- Carries the drive from a small pinion to the gear that turns a robot vacuum's main brush.
- Turns on a fixed 2 mm steel pin. Heights are along the pin from the case's outer face, in mm.
- Driver: nylon pinion, module 0.6, 12 teeth, profile shift +0.3, 13.8 from the pin, heights 8.6 to 13.3. A larger wheel on the same shaft ends at 8.6 and reaches under this part.
- Driven: nylon gear, module 0.6, 25 teeth, shift +0.3, 17.7 from the pin on the opposite side, heights 9 to 13.2.
- The case has a seat at 8.8, a cover at 13.5, and side walls 12.3 from the pin.
- Brush torque: 0.045 N m rated, 0.12 at the limit. This part turns at about 810 rpm.
- Greased and closed; 50,000 a year.

The two centre distances call for a pitch radius of 10.2 mm, which is 34 teeth at module 0.6. Both neighbours have a shift of +0.3, so this gear takes -0.3 and the distances stay standard.

At the limit the tooth force is 0.12/0.0075 = 16 N. Over a face of 4.1 mm, with a form factor of 0.35, that bends the teeth with 19 MPa. An idler's teeth are bent both ways, but the rated load gives only 7 MPa. Both mesh forces push the same way on the pin: 32 N over 2 x 4.1 mm is 3.9 MPa.

Acetal runs well on steel, and better against nylon than against itself. The gear is moulded with a pin gate. It stands from 9 to 13.1, clear of the wheel below. One side is hollowed to a 1.8 mm web, which evens out the wall and its shrinkage. The 2.1 mm bore keeps its full length.

The part in CadQuery (millimetres):

```python
"""Idler gear."""

from math import acos, cos, degrees, radians, sin, tan
import cadquery as cq

IDLER = (0.6, 34, -0.3)
BACKLASH = 0.16
GEAR_BORE = 2.1


def polar(r, angle):
    return r * cos(radians(angle)), r * sin(radians(angle))


def pitch_r(gear):
    return gear[0] * gear[1] / 2


def teeth(plane, module, count, shift):
    """An involute spur gear of 20 degrees, with one tooth on +x."""
    pitch, pressure = module * count / 2, radians(20)
    base, tip, root = pitch * cos(pressure), pitch + module * (0.95 + shift), pitch - module * (1.25 - shift)
    involute = lambda r: degrees(tan(acos(base / r)) - acos(base / r))
    half = lambda r: 90 / count + degrees((2 * shift * tan(pressure) - BACKLASH / 2) / count) + involute(pitch) - involute(max(r, base))
    flank = [base, (base + tip) / 2, tip]
    profile = plane.moveTo(*polar(root, -half(root)))
    for a in (360 * k / count for k in range(count)):
        rise, fall = [polar(r, a - half(r)) for r in flank], [polar(r, a + half(r)) for r in flank[::-1]]
        profile = (
            profile.lineTo(*rise[0])
            .threePointArc(rise[1], rise[2])
            .lineTo(*fall[0])
            .threePointArc(fall[1], fall[2])
            .lineTo(*polar(root, a + half(root)))
            .lineTo(*polar(root, a + 360 / count - half(root)))
        )
    return profile.close()


gear = IDLER
z0 = 9
z1 = 13.1
hub = 2.5

wheel = teeth(cq.Workplane("XY", origin=(0, 0, z0)), *gear).extrude(z1 - z0)
recess = (
    cq.Workplane("XY", origin=(0, 0, z0 + 1.8))
    .circle(pitch_r(gear) - 4.3 * gear[0])
    .circle(hub)
    .extrude(z1 - z0 - 1.8)
)
bore = cq.Workplane("XY", origin=(0, 0, z0)).circle(GEAR_BORE / 2).extrude(z1 - z0)

result = wheel.cut(recess).cut(bore)
```
